The selector strip on a console's keyboard deck needs a printed overlay that names its buttons and lamps. One per console, 2,000 a year.

Datum is the deck's centre line (x) and the drawer's front reference (y). The overlay lies in a recess 0.5 mm deep, free from x -185 to 185 and from y 249 to 345. Everything below is on the line y 292:

- two number displays at x -25 and 38, 15 x 14 mm, in deck openings of 15.6 x 14.6 mm, their faces 0.7 mm under the recess floor;
- four buttons, 9 mm across, at x -4, 17, 59 and 80, in 9.6 mm holes;
- three lamps of 3 mm at x 101, 115 and 129, and a reset hole at x 143, all in 3.4 mm holes.

Fingers rub it daily, and it gets wiped with cleaner.

A polycarbonate film, 0.5 mm thick with its adhesive, has its face flush with the deck. It does not fill the recess, though: 13 to 21 mm of bare floor is left round it, and there its edges stand up 0.5 mm and can catch a finger or a cloth. So film and adhesive are cut together, and it is stuck down right to the edges. They are cut with a steel-rule die, which costs little at 2,000 a year.

The film is 338 x 62 mm, from y 270 to 332, and stays inside the recess on every side. That leaves room for lettering above and below the row of buttons. Its corners are rounded 1 mm.

The display windows are 13 x 11 mm, smaller than the openings behind them. The film laps 1.3 mm over the opening at the sides and 1.8 mm at top and bottom, and so hides the gap round each display.

The button holes are 9.8 mm, slightly larger than the deck's, so that a film stuck on a little off centre does not rub the caps. Lamp and reset holes match the deck at 3.4 mm.

The model, in CadQuery:

```python
"""Legend panel."""

import cadquery as cq

FILM = 0.5
LEGEND_X = 169
LEGEND_Y = (270, 332)
SELECT_Y, DIGITS_X, SELECT_X, LAMP_X, RESET_X, SELECT_D, DIGITS = 292, (-25, 38), (-4, 17, 59, 80), (101, 115, 129), 143, 9, (15, 14, 8.2)

windows = (
    cq.Workplane("XY")
    .pushPoints([(x, SELECT_Y) for x in DIGITS_X])
    .rect(DIGITS[0] - 2, DIGITS[1] - 3)
    .extrude(FILM)
    .edges("|Z")
    .fillet(0.5)
)

film = (
    cq.Workplane("XY")
    .center(0, sum(LEGEND_Y) / 2)
    .rect(2 * LEGEND_X, LEGEND_Y[1] - LEGEND_Y[0])
    .extrude(FILM)
    .edges("|Z")
    .fillet(1)
    .cut(windows)
    .faces(">Z")
    .workplane(origin=(0, 0, FILM))
    .pushPoints([(x, SELECT_Y) for x in SELECT_X])
    .hole(SELECT_D + 0.8)
    .pushPoints([(x, SELECT_Y) for x in (*LAMP_X, RESET_X)])
    .hole(3.4)
)

result = film
```
